At each end of a robot's vertical arm, an open AT5 timing belt 32 mm wide is pressed against the flat face of an aluminium block. The part wanted is the piece that presses it there and grips its teeth, which point away from the block. The block has four M5 threads at ±7.5 mm along the belt and ±22.5 mm across it, and its face is 35 mm long in the belt's direction. Acceleration pulls the belt with up to 1.1 kN, and with the motor braked the belt carries the loaded arm's weight of 206 N. Two per robot make 500 a year.

Friction alone should not carry a hanging arm, so the piece has the belt's tooth form in its face. It is milled from 6061-T6 flat bar.

On 32 mm of length there is room for six gaps at 5 mm pitch, which share 1.1 kN at about 180 N each. They are 3.8 mm wide and 1.4 mm deep, so the 1.2 mm teeth do not bottom. The gaps run out past the belt's edges, so the cutter's round ends stay clear of the teeth.

A channel 33 mm wide guides the belt with 0.5 mm of play on each side. Its lips are 1.3 mm high against 1.5 mm of belt, so the screws squeeze the belt by 0.2 mm and then close on the block.

Four plain 5.5 mm holes take the screws. The body is 56 mm wide and has 6 mm of metal behind the channel.

CAD program (FreeCAD, mm):

```python
"""Vertical clamp."""

import FreeCAD as App
import Part
from FreeCAD import Vector

CLEARANCE = {3: 3.4, 4: 4.5, 5: 5.5, 6: 6.6, 8: 9, 12: 13.5}
BELT_PITCH = 5
Z_BELT_W = 32
CLAMP_L, CLAMP_W, CLAMP_T, CLAMP_TEETH, CLAMP_GROOVE, CLAMP_GROOVE_DEPTH = 32, 56, 6, 6, 3.8, 1.4
CLAMP_PLAY, BELT_GRIP = 0.5, 1.3  # the lips leave the belt squeezed by 0.2
CLAMP_HOLES = [(x, y) for x in (-7.5, 7.5) for y in (-22.5, 22.5)]
SIDES = (-1, 1)


def block(xs, ys, zs):
    size = [abs(b - a) for a, b in (xs, ys, zs)]
    return Part.makeBox(*size, Vector(min(xs), min(ys), min(zs)))


def pad(length, width, radius, z0, z1):
    box = block((-length / 2, length / 2), (-width / 2, width / 2), (z0, z1))
    corners = [e for e in box.Edges if abs(e.CenterOfMass.z - (z0 + z1) / 2) < 1e-6]
    return box.makeFillet(radius, corners)


def slot(x, width, height, z0, z1):
    r, y = height / 2, width / 2
    a, b = Vector(x + r, -y, z0), Vector(x + r, y, z0)
    c, d = Vector(x - r, y, z0), Vector(x - r, -y, z0)
    outline = Part.Wire([
        Part.LineSegment(a, b).toShape(),
        Part.Arc(b, Vector(x, y + r, z0), c).toShape(),
        Part.LineSegment(c, d).toShape(),
        Part.Arc(d, Vector(x, -y - r, z0), a).toShape(),
    ])
    return Part.Face(outline).extrude(Vector(0, 0, z1 - z0))


def belt_seat(body, width):
    """The channel, the gaps for the AT5 teeth and the screws' holes of a clamp."""
    body = body.cut(block((-CLAMP_L, CLAMP_L), [s * (width / 2 + CLAMP_PLAY) for s in SIDES], (0, BELT_GRIP)))
    for i in range(CLAMP_TEETH):
        x = (i - (CLAMP_TEETH - 1) / 2) * BELT_PITCH
        body = body.cut(slot(x, width, CLAMP_GROOVE, -CLAMP_GROOVE_DEPTH, BELT_GRIP))
    for x, y in CLAMP_HOLES:
        body = body.cut(Part.makeCylinder(CLEARANCE[5] / 2, CLAMP_T + BELT_GRIP, Vector(x, y, -CLAMP_T)))
    return body.removeSplitter()


width = Z_BELT_W

clamp = pad(CLAMP_L, CLAMP_W, 2, -CLAMP_T, BELT_GRIP)
clamp = belt_seat(clamp, width)

result = clamp
Part.show(result)
```
